Three linear actuators in a cleaning robot hang from the underside of a 3 mm mild steel shelf. Design the bracket that holds an actuator's upper eye.

Take the shelf's underside as zero and measure down. The eye's axis lies at 18 mm. The eye is 24 mm wide and 16 mm across, and turns on a shoulder screw with a 6 mm shoulder, 35 mm long. The nut must seat on the end of that shoulder, and the eye must stay free to shift a little along it. The actuator's case is 34 mm wide, measured along the screw, and begins at 30 mm.

The peak force is 450 N, up or down. The air is damp. With three in each robot, that makes 3,000 a year.

The force runs straight through the eye into the shelf, so a small channel is enough: 3 mm S235, laser cut and bent twice. The same steel as the shelf lets it be welded on and coated with it.

The gap is 27 mm, which leaves the eye 1.5 mm on each side. Outside, the channel measures 33 mm, 2 mm less than the shoulder. The nut therefore tightens against the shoulder and does not pinch the legs. The holes are 6.3 mm for the 6 mm shoulder.

The legs end 9 mm past the axis. The case is wider than the gap and would strike longer legs; this leaves 3 mm. At peak force each hole bears 450 / (2 × 6 × 3) = 12.5 MPa, so the thickness is set by welding to the shelf and not by strength. The channel is 50 mm long, and the corners of its legs are cut off by 6 mm.

The model, in CadQuery:

```python
"""Shelf clevis, drawn upside down: z = 0 is the shelf's underside, and z points down from it."""

import cadquery as cq

SHEET = 3
ACTUATOR_EYE_W = 24
CLEVIS_L = 50
CLEVIS_GAP = ACTUATOR_EYE_W + 3
CLEVIS_PIN = 18
SLOT_W = 6.3

half, high = CLEVIS_GAP / 2 + SHEET, CLEVIS_PIN + 9

# The sheet is bent with an inner radius of one thickness
gap = (
    cq.Workplane("XY", origin=(0, 0, SHEET))
    .box(CLEVIS_L, CLEVIS_GAP, high, centered=(True, True, False))
    .edges("|X and <Z")
    .fillet(SHEET)
)
pin_hole = (
    cq.Workplane("XZ")
    .center(0, CLEVIS_PIN)
    .circle(SLOT_W / 2)
    .extrude(half, both=True)
)
clevis = (
    cq.Workplane("XY")
    .box(CLEVIS_L, 2 * half, high, centered=(True, True, False))
    .edges("|X and <Z")
    .fillet(2 * SHEET)
    .cut(gap)
    .edges("|Y and >Z")
    .chamfer(6)
    .cut(pin_hole)
)

result = clevis
```
